This body carries the spindle of a laser tube chuck on its feed carriage; 400 are needed a year, each under 6 kg. From its rear face (x 0), the carriage face (z 0) and mid-plane (y 0), the axis is at z 115, two bearings of 90 mm outside diameter sit at x 9 to 27 and 92 to 110, an 80 x 8 lip seal lies ahead of them, and these screws arrive: six M10 down into the carriage at x 15, 61, 107, y ±71, with 8 mm dowels at x 38, 84; six M5 for a rear cap on radius 51; four M8 for a motor mount at z 173, x 40, 68, y ±34, with 6 mm dowels at x 54, y ±15; and two M5 for a sensor bracket at y −58, x 105, z 106, 124. The cap clamps the bearings with 12 kN, the belt pulls about 1 kN, and a turning target begins at x 133.

The mass limit settles the material: this shape weighs 5.0 kg in aluminium and about 13 kg in iron. At 400 a year it is milled from a 6061 block, which needs no die.

Both bearings share one 90 mm bore, cut from the rear in one set-up so that the seats are in line. It ends at x 110 in a shoulder with a 76 mm throat, which stops the front outer ring. The seal seat lies beyond it, and the body ends at x 122, 11 mm short of the target.

The body is 116 mm wide, leaving 13 mm beside the bore. That takes the M5 cap threads on radius 51 and the bracket's blind threads without breaking through. The foot widens to 170 mm and is 30 mm thick, with the M10 heads sunk 11 mm. The top edges have 10 mm chamfers.

The part in CadQuery (millimetres):

```python
"""Housing."""

from math import cos, radians, sin
import cadquery as cq

PITCH = {3: 0.5, 4: 0.7, 5: 0.8, 6: 1.0, 8: 1.25, 10: 1.5}
CLEAR = {3: 3.4, 4: 4.5, 5: 5.5, 6: 6.6, 8: 9, 10: 11}
CBORE = {5: 9.5, 6: 11, 8: 14, 10: 17.5}
PRESS = 0.02
LEAD = 0.5  # lead-in chamfer


def polar(r, angle):
    return r * cos(radians(angle)), r * sin(radians(angle))


def circle_of(count, r, first=0):
    return [polar(r, first + 360 * k / count) for k in range(count)]


CENTRE = 115
HOUSING_L, HOUSING_W, HOUSING_CHAMFER = 122, 116, 10
HOUSING_TOP = CENTRE + HOUSING_W / 2
FOOT_W, FOOT_T, FOOT_CORNER, FOOT_FILLET = 170, 30, 4, 3
FOOT_ROW, FOOT_STEP, FOOT_CBORE_DEPTH, FOOT_DOWEL = 71, 46, 11, 8
FOOT_HOLES = [(HOUSING_L / 2 + k * FOOT_STEP, s * FOOT_ROW) for s in (-1, 1) for k in (-1, 0, 1)]  # M10 into the feed carriage
FOOT_DOWELS = [(HOUSING_L / 2 + k * FOOT_STEP / 2, s * FOOT_ROW) for s in (-1, 1) for k in (-1, 1)]
BEARING_D = 90
SEAL_D = 80
SEAL_W = 8
SHOULDER_X, THROAT_D = 110, 76  # the front outer ring stops on the housing's shoulder
CAP_HOLES = circle_of(6, 51)
CAP_TAP = 15
HOUSING_IN = [
    (0, 0),
    (0, BEARING_D / 2 + LEAD),
    (LEAD, BEARING_D / 2),
    (SHOULDER_X, BEARING_D / 2),
    (SHOULDER_X, THROAT_D / 2),
    (HOUSING_L - SEAL_W, THROAT_D / 2),
    (HOUSING_L - SEAL_W, SEAL_D / 2),
    (HOUSING_L - LEAD, SEAL_D / 2),
    (HOUSING_L, SEAL_D / 2 + LEAD),
    (HOUSING_L, 0),
]
BOX_X = -45
BOX_L = 60
BASE_X = BOX_X + BOX_L
BASE_HOLES = [(x, y) for x in (25, 53) for y in (-34, 34)]
BASE_TAP = 16
BASE_DOWELS = [(39, -15), (39, 15)]
DOWEL_D = 6
DOWEL_SUNK = 8
BRACKET_ROWS = (-9, 9)
BRACKET_SCREW_X = 105
BRACKET_TAP = 9.3


def core_depth(m, depth):
    return depth + 1.6 * PITCH[m]


def tapped(places, m, depth):
    return places.cboreHole(m - PITCH[m], m, depth, core_depth(m, depth))


def counterbored(places, m, seat, depth):
    return places.cboreHole(CLEAR[m], CBORE[m], seat, depth)


def make_housing():
    foot, side, cut = FOOT_W / 2, HOUSING_W / 2, HOUSING_CHAMFER
    half = [(foot, 0), (foot, FOOT_T), (side, FOOT_T), (side, HOUSING_TOP - cut), (side - cut, HOUSING_TOP)]
    foot_top = cq.Workplane("XY", origin=(0, 0, FOOT_T))
    top = cq.Workplane("XY", origin=(BASE_X, 0, HOUSING_TOP))
    back = cq.Workplane("ZY", origin=(0, 0, CENTRE))
    flank = cq.Workplane("XZ", origin=(BRACKET_SCREW_X, -side, CENTRE))

    housing = (
        cq.Workplane("YZ")
        .polyline(half + [(-y, z) for y, z in half[::-1]])
        .close()
        .extrude(HOUSING_L)
    )
    housing = (
        housing.edges("|X")
        .edges(cq.selectors.BoxSelector((-1, -side - 1, FOOT_T - 1), (HOUSING_L + 1, side + 1, FOOT_T + 1)))
        .fillet(FOOT_FILLET)
    )
    housing = housing.edges("|Z and (<Y or >Y)").fillet(FOOT_CORNER)

    bore = (
        cq.Workplane("XY", origin=(0, 0, CENTRE))
        .polyline(HOUSING_IN)
        .close()
        .revolve(360, (0, 0), (1, 0))
    )
    housing = housing.cut(bore)

    housing = tapped(housing.copyWorkplane(back).pushPoints([(z, y) for y, z in CAP_HOLES]), 5, CAP_TAP)
    housing = counterbored(housing.copyWorkplane(foot_top).pushPoints(FOOT_HOLES), 10, FOOT_CBORE_DEPTH, FOOT_T)
    housing = housing.copyWorkplane(foot_top).pushPoints(FOOT_DOWELS).hole(FOOT_DOWEL, FOOT_T)
    housing = tapped(housing.copyWorkplane(top).pushPoints(BASE_HOLES), 8, BASE_TAP)
    housing = housing.copyWorkplane(top).pushPoints(BASE_DOWELS).hole(DOWEL_D - PRESS, DOWEL_SUNK)
    housing = tapped(housing.copyWorkplane(flank).pushPoints([(0, z) for z in BRACKET_ROWS]), 5, BRACKET_TAP)
    return housing


result = make_housing()
```
